This is the body of a cam indexer: a level drive shaft steps a dial on an upright axis. Heights are from the drive axis, which passes 80 mm from the dial axis.
- Frame: 55 below, four M8 on 130 x 122 about the dial axis.
- Dial bearing: 120 outside, 16 high, underside at +44. Its retainer is 144 across, with twelve M4 on 133. It needs grease from outside.
- Inside: a cam 78 across and 62 wide, but only 74 high with its keyway facing the dial axis; followers sweeping 110 about the dial axis.
- Two shaft covers: spigot 58, flange 82 x 10, four M5 on 69, centres at +1, outer faces 57 either side of the dial axis. Each is locked from outside.
- Floor tube: spigot 47, flange 78, eight M5 on 63.
- Drive plate: four M8, 60 high x 44 about the dial axis, on a face 74.5 out.
- End face, 131 from the dial axis: four spare M8, 88 wide x 78 high.
- Oil to the drive axis, with level, fill and drain.
- 100 N m and 3,000 N down; 600 a year.

At 600 a year a hollow body with this many faces suits grey iron, sand cast round one core and stress relieved. The hard question is how the cam gets in, since 78 mm won't pass a 58 mm cover seat. I open the throat under the dial bearing to 111 mm. The cam's diagonal is 100 mm, so it drops through and then moves 80 mm sideways. The cored passage there is 79 mm high, so the cam goes in with its keyway facing the dial axis: it is then 74 mm high, which leaves 5 mm for casting errors. The bearing still keeps a 4.5 mm ledge.

A core can shift, so the rooms for the cam and followers are milled afterwards to 83 and 115 mm. The base has two cast recesses that leave an H-shaped face to machine, and 2° of draft. The cover seats are in line and bored in one set-up. A 66 mm opening below the cam allows inspection. The sight glass sits in the end face at the drive axis, with one plug hole above it and one below.

The part in CadQuery (millimetres):

```python
"""Housing. The dial axis is y, which points up in use; the drive axis runs along x at y = 0, z = 80."""

import math

import cadquery as cq

PITCH = {4: 0.7, 5: 0.8, 6: 1, 8: 1.25}  # ISO metric coarse threads
TAP_DRILL = {4: 3.3, 5: 4.2, 6: 5, 8: 6.8}
CLEARANCE = {4: 4.5, 5: 5.5, 6: 6.6, 8: 9}
COUNTERBORE = {4: 8, 5: 10, 6: 11, 8: 15}
MOUTH = 0.3  # countersink of a tapped hole, a side
EDGE = 0.5  # chamfer on turned edges
LEAD_DROP = 0.85
GROOVE_W = 2.65
GROOVE_DEPTH = 1.5
CENTRES = 80
CROSS_OD = 120
CROSS_W = 16
CAP_D = 70
CAP_T = 7
GLASS_D = 22
GLASS_VIEW = 18
GLASS_H = 8
PLUG_D = 13.157
PLUG_L = 10
BODY_W, BODY_D, END_Z, END_R, END_CHAMFER = 114, 100, 131, 9, 0.8
BASE_W = 149
BASE_H, BASE_Y, BASE_T, EAR_CHAMFER = 154, -55, 15, 10
RELIEF_W, RELIEF_Z, RELIEF_R, EAR_R = 96, 44, 16, 5  # the two bays between the ears
SHOULDER_Z, SHOULDER_R = 52, 3.5
DRAFT, CAST_R, CAST_STOCK = 2, 3, 2.5
EAR_HOLES = [(x, z) for x in (-65, 65) for z in (-61, 61)]
END_HOLES, END_TAP = [(x, y) for x in (-44, 44) for y in (-39, 39)], 14
LOCK_HOLES, LOCK_TAP = [(x, 0) for x in (-50.5, 50.5)], 13
PLUG_HOLES = [(-23, 32), (23, -32)]
CAP_Z, ACCESS_D = 85, 66
PLATE_HOLES, PLATE_TAP = [(y, z) for y in (-30, 30) for z in (-22, 22)], 14
CHAMBER_W, CHAMBER_R, CHAMBER_FILLET = 66, 41, 4  # room for the cam
WELL_D, WELL_Y, THROAT_D = 114, 32, 111  # room for the followers and the turret that carries them, and their way in
CAM_ROOM_D, ROLLER_ROOM_D, ROLLER_ROOM_W = 83, 115, 24  # milled through the cored walls, so that a shifted core touches nothing
PASSAGE_Y, PASSAGE_Z, PASSAGE_SLOPE = 38, 63, 6  # the cam's way in, under the dial bearing's shoulder
SUMP_W, SUMP_Z, SUMP_R = 94, 67, 10  # keeps the walls even at the end away from the cam
BOSS_D, BOSS_Y, CROSS_Y = 144, 58, 44
NIPPLE_AT, NIPPLE_SPOT, NIPPLE_TAP = (-70, CROSS_Y + CROSS_W / 2, 0), 20, 9  # feeds the groove round the dial bearing
SPOT_D, SPOT_Y = 78.5, -44  # seat of the floor tube
M4_TAP, M5_TAP = 8.5, 9
ECCENTRIC = 1
COVER_D = 82
COVER_T = 10
COVER_SPIGOT = 58
COVER_L = 22
COVER_PCD = 69
COVER_SCREWS = 4
COVER_ROOM = COVER_D + 0.5
NIP = 0.3
RETAINER_PCD = 133
TUBE_SPIGOT = 47
TUBE_PCD = 63
TUBE_SINK = 5.5
RING_SCREWS = 8


def circle_of(pcd, count=RING_SCREWS):
    """Evenly spaced places, straddling the axes."""
    angles = [math.radians(180 / count + 360 * k / count) for k in range(count)]
    return [(pcd / 2 * math.cos(a), pcd / 2 * math.sin(a)) for a in angles]


def drill_depth(size, thread):
    return thread + 2 * PITCH[size]


def tapped(body, face, points, size, depth):
    """A blind tapped hole at each point of a face."""
    body = body.copyWorkplane(face).pushPoints(points).cskHole(size, size + 2 * MOUTH, 90, depth)
    return body.copyWorkplane(face).pushPoints(points).hole(TAP_DRILL[size], drill_depth(size, depth))


def base_relief():
    """The two cast recesses that leave an H-shaped face to bolt the unit down on."""
    x, z = RELIEF_W / 2, BASE_H / 2
    bay = (
        cq.Workplane("XZ", origin=(0, BASE_Y - CAST_STOCK, 0))
        .moveTo(-BASE_W, z)
        .lineTo(-x - EAR_R, z)
        .tangentArcPoint((EAR_R, -EAR_R))
        .lineTo(-x, RELIEF_Z + RELIEF_R)
        .tangentArcPoint((RELIEF_R, -RELIEF_R))
        .lineTo(x - RELIEF_R, RELIEF_Z)
        .tangentArcPoint((RELIEF_R, RELIEF_R))
        .lineTo(x, z - EAR_R)
        .tangentArcPoint((EAR_R, EAR_R))
        .lineTo(BASE_W, z)
        .lineTo(BASE_W, 1.5 * END_Z)
        .lineTo(-BASE_W, 1.5 * END_Z)
        .close()
        .extrude(BODY_D / 2 + BASE_Y - CAST_STOCK, taper=DRAFT)
        .faces(">Y")
        .edges()
        .fillet(CAST_R)
    )
    return bay.mirror("XY", union=True)


def oil_room():
    """The cored inside of the housing"""
    x = SUMP_W / 2
    z = -math.sqrt((WELL_D / 2) ** 2 - x**2)  # where the sump leaves the well
    well = (
        cq.Workplane("XZ", origin=(0, -CHAMBER_R, 0))
        .moveTo(-x, z)
        .threePointArc((0, WELL_D / 2), (x, z))
        .lineTo(x, SUMP_R - SUMP_Z)
        .tangentArcPoint((-SUMP_R, -SUMP_R))
        .lineTo(SUMP_R - x, -SUMP_Z)
        .tangentArcPoint((-SUMP_R, SUMP_R))
        .close()
        .extrude(-CHAMBER_R - WELL_Y)
        .faces("|Y")
        .edges()
        .fillet(CHAMBER_FILLET)
    )
    chamber = (
        cq.Workplane("YZ", origin=(-CHAMBER_W / 2, 0, 0))
        .polyline([(-CHAMBER_R, 0), (PASSAGE_Y, 0), (PASSAGE_Y, PASSAGE_Z), (CHAMBER_R, PASSAGE_Z + PASSAGE_SLOPE),
                   (CHAMBER_R, CENTRES + CHAMBER_R), (-CHAMBER_R, CENTRES + CHAMBER_R)])
        .close()
        .extrude(CHAMBER_W)
        .edges()
        .fillet(CHAMBER_FILLET)
    )
    return well.union(chamber)


RETAINER_SCREWS = circle_of(RETAINER_PCD, 12)

housing = (
    cq.Workplane(origin=(0, 0, -BASE_H / 2))
    .box(BODY_W, BODY_D, BASE_H / 2 + END_Z + CAST_STOCK, centered=(True, True, False))
    .edges(">Z and <Y")
    .fillet(END_R)
    .cut(cq.Workplane(origin=(0, 0, END_Z)).box(2 * BODY_W, 2 * BODY_D, END_Z, centered=(True, True, False)))
    .faces(">Z")
    .edges("not <Y")
    .chamfer(END_CHAMFER)
)
base = (
    cq.Workplane(origin=(0, BASE_Y + BASE_T / 2, 0))
    .box(BASE_W, BASE_T, BASE_H)
    .edges("|Y")
    .chamfer(EAR_CHAMFER)
    .edges("|Y")
    .edges("<Z or >Z")
    .fillet(EAR_R)
    .union(cq.Workplane(origin=(0, BASE_Y + BASE_T / 2, 0)).box(BODY_W, BASE_T, CAP_Z, centered=(True, True, False)))
)
housing = (
    housing.union(cq.Workplane().box(BASE_W, BODY_D, 2 * SHOULDER_Z))
    .union(base)
    .edges("|X")
    .filter(lambda e: abs(e.Center().y - BASE_Y - BASE_T) + abs(abs(e.Center().z) - SHOULDER_Z) < 0.1)
    .fillet(SHOULDER_R)
    .cut(base_relief())
    .union(cq.Workplane("XZ").circle(BOSS_D / 2).extrude(-BOSS_Y))
    .cut(oil_room())
    .cut(cq.Workplane("XZ", origin=(0, ROLLER_ROOM_W / 2, 0)).circle(ROLLER_ROOM_D / 2).extrude(ROLLER_ROOM_W))
    .cut(cq.Workplane("YZ", origin=(-CHAMBER_W / 2, 0, CENTRES)).circle(CAM_ROOM_D / 2).extrude(CHAMBER_W))
)

# Dial side
groove_y = BOSS_Y - GROOVE_DEPTH + NIP
table_bore = (
    cq.Workplane("XY")
    .polyline([
        (0, BOSS_Y),
        (CROSS_OD / 2 + GROOVE_W, BOSS_Y),
        (CROSS_OD / 2 + GROOVE_W, groove_y),
        (CROSS_OD / 2 + EDGE, groove_y),
        (CROSS_OD / 2, groove_y - EDGE),
        (CROSS_OD / 2, CROSS_Y),
        (THROAT_D / 2, CROSS_Y),
        (THROAT_D / 2, 0),
        (SPOT_D / 2, 0),
        (SPOT_D / 2, SPOT_Y),
        (TUBE_SPIGOT / 2, SPOT_Y),
        (TUBE_SPIGOT / 2, BASE_Y),
        (0, BASE_Y),
    ])
    .close()
    .revolve(360, (0, 0, 0), (0, 1, 0))
)
housing = housing.cut(table_bore)
housing = tapped(housing, cq.Workplane("ZX", origin=(0, BOSS_Y, 0)), RETAINER_SCREWS, 4, M4_TAP)
nipple = cq.Workplane("ZY", origin=NIPPLE_AT)
housing = housing.copyWorkplane(nipple).circle(NIPPLE_SPOT / 2).cutBlind(NIPPLE_SPOT)
housing = tapped(housing, nipple, [(0, 0)], 6, NIPPLE_TAP)

# Base side
base_face = cq.Workplane("XZ", origin=(0, BASE_Y, 0))
cap_seat = cq.Workplane("XZ", origin=(0, -BODY_D / 2, CAP_Z))
housing = (
    housing.copyWorkplane(base_face)
    .pushPoints(circle_of(TUBE_PCD))
    .cboreHole(CLEARANCE[5], COUNTERBORE[5], TUBE_SINK, BASE_T)
    .copyWorkplane(base_face)
    .pushPoints(EAR_HOLES)
    .hole(CLEARANCE[8], BASE_T)
    .copyWorkplane(cap_seat)
    .cboreHole(ACCESS_D, CAP_D, CAP_T, BODY_D / 2)
)

# Sides
for side, plane in ((-1, "ZY"), (1, "YZ")):
    seat = cq.Workplane(plane, origin=(side * (BODY_W / 2 - COVER_T), ECCENTRIC, CENTRES))
    housing = (
        housing.copyWorkplane(seat)
        .circle(COVER_ROOM / 2)
        .cutBlind(BODY_W / 2)
        .copyWorkplane(seat)
        .cskHole(COVER_SPIGOT, COVER_SPIGOT + 2 * LEAD_DROP, 90, COVER_L)
    )
    housing = tapped(housing, seat, circle_of(COVER_PCD, COVER_SCREWS), 5, M5_TAP)
housing = tapped(housing, cq.Workplane("YZ", origin=(BASE_W / 2, 0, 0)), PLATE_HOLES, 8, PLATE_TAP)

# End face
end_face = cq.Workplane("XY", origin=(0, 0, END_Z))
housing = tapped(housing, end_face, END_HOLES, 8, END_TAP)
housing = tapped(housing, end_face, LOCK_HOLES, 8, LOCK_TAP)
housing = (
    housing.copyWorkplane(end_face)
    .pushPoints(PLUG_HOLES)
    .hole(PLUG_D, 2 * PLUG_L)
    .copyWorkplane(end_face)
    .cboreHole(GLASS_VIEW, GLASS_D, GLASS_H, 2 * GLASS_H)
)

result = housing
```
